Under the drone's nose an inspection camera of up to 0.8 kg hangs on four soft silicone balls. This part joins the balls to the camera, which is changed by hand from below.

Datum: ground level at the aircraft's centre, x aft, z up. The balls are centred at x −195 and −95, y ±62, z 211. Each ball's axis leans 35°, its top pointing away from the mount's centre at x −145, y 0. The lower neck of each ball is 6 mm in diameter and lies 6 to 8.5 mm from its centre along that axis. Beyond the neck is a soft button, 9.5 mm in diameter and 1.5 mm thick, which can be pushed through a hole.

The camera has a round neck of 32 mm diameter with three equal lugs that reach 37 mm. It enters upward and is locked by a turn. The pole for the insulator tests, 22 mm in diameter, runs fore and aft beneath it at y 0, z 142, and comes off by four thumb screws.

A hard landing brings three times the camera's weight, 24 N. We need 60 a year.

Four leaning rings and a socket with inward lugs would take many set-ups on a mill. Sintered PA12 makes them in one piece, and it is light.

The centre is a cup of 46 mm outside diameter and 16 mm high, open below, with a 38 mm bore and a 3 mm roof. Three lugs, 9 mm wide and 2 mm thick, stand in to a 33 mm circle. The camera's lugs pass between them, turn and rest on top. The cup has no catch, so the camera needs its own against turning back. The cup's rim is at z 214 and the pole's top at z 153, which leaves 61 mm for the camera, its sway and its way in. For a taller camera the pole must come off first.

An arm runs from the cup to each ball, 3.4 mm thick and 10 mm wide, then 8 mm near the ball. In a hard landing each carries 6 N at about 52 mm from the cup. That gives 0.31 N m and 16 MPa, well within what this nylon bears.

Each arm ends in a ring 15 mm across and 2.5 mm thick, square to its ball's axis, with a 6 mm hole. The ball buttons in by its neck, so there are no loose fasteners. But soft silicone alone can tear or pull out, and would drop the camera on whoever is below. So once the balls are in, each arm is tied to the bracket's arm above its ball with a 1 mm braided polyester cord, with 10 mm of slack. Knotted tight round the middle of the arm's 8 mm part, the cord can't slip over the 15 mm ring, and the bracket's arms end in the same rings.

The cords hold 35 mm from the cup, where an arm bends 1 mm for 3.9 N. If all four balls let go, the camera drops 10 mm and bends the arms by about 3.8 mm more. That's 15 N each, which gives 0.5 N m and 27 MPa, where this nylon breaks at about 48 MPa. The cord bears over 100 N, even at its knots.

The part in CadQuery (millimetres):

```python
"""Gimbal plate."""

import math
import cadquery as cq

DAMPER_X, DAMPER_Z, DAMPER_SPREAD, DAMPER_LEAN = -145, 211, (50, 62), 35
DAMPER_NECK = 6
EYELET_D = 15
EYELET_Z = (6, 8.5)
UP = cq.Vector(0, 0, 1)


def point(place, *xyz):
    return cq.Vector(*(place * cq.Location(xyz)).toTuple()[0])


DAMPERS = [cq.Location((DAMPER_X + x, y, DAMPER_Z))
           * cq.Location((0, 0, 0), (0, 0, 1), math.degrees(math.atan2(y, x)))
           * cq.Location((0, 0, 0), (0, 1, 0), DAMPER_LEAN)
           for x in (-DAMPER_SPREAD[0], DAMPER_SPREAD[0]) for y in (DAMPER_SPREAD[1], -DAMPER_SPREAD[1])]


def rod(a, b, d):
    run = b - a
    return cq.Workplane(cq.Plane(a, normal=run)).circle(d / 2).extrude(run.Length)


def strut(a, b, width, thick):
    """A flat bar from a to b, its width level."""
    run = b - a
    return cq.Workplane(cq.Plane(a, run.cross(UP), run)).rect(width, thick).extrude(run.Length)


top = DAMPER_Z + 19
centre = cq.Vector(DAMPER_X, 0, top - 2)
near, far = (-z for z in EYELET_Z)

plate = (
    cq.Workplane("XY", origin=(DAMPER_X, 0, top - 16))
    .circle(46 / 2).extrude(16)
    .edges("<Z").chamfer(1.5)
)

# The rings that the dampers button into, below their balls
for place in DAMPERS:
    plate = plate.union(rod(point(place, 0, 0, near), point(place, 0, 0, far), EYELET_D))

for place in DAMPERS:
    ball = point(place, 0, 0, 0)
    way = cq.Vector(ball.x - DAMPER_X, ball.y, 0).normalized()
    plate = plate.union(strut(centre + way * 18, centre + way * 46, 10, 3.4))
    plate = plate.union(strut(centre + way * 44.5, point(place, -5, 0, -sum(EYELET_Z) / 2), 8, 3.4))  # the safety cord to the bracket is knotted round this part

# The room that the dampers take
for place in DAMPERS:
    plate = (
        plate
        .cut(rod(point(place, 0, 0, near), point(place, 0, 0, far), DAMPER_NECK))
        .cut(rod(point(place, 0, 0, 0), point(place, 0, 0, near), EYELET_D - 2))
        .cut(rod(point(place, 0, 0, far), point(place, 0, 0, far - 4), EYELET_D - 4))
    )

plate = plate.cut(cq.Workplane("XY", origin=(DAMPER_X, 0, top - 16)).circle(38 / 2).extrude(13))
plate = plate.union(
    cq.Workplane("XY", origin=(DAMPER_X, 0, top - 14)).polarArray(18.5, 0, 360, 3).box(4, 9, 2)
)

result = plate
```
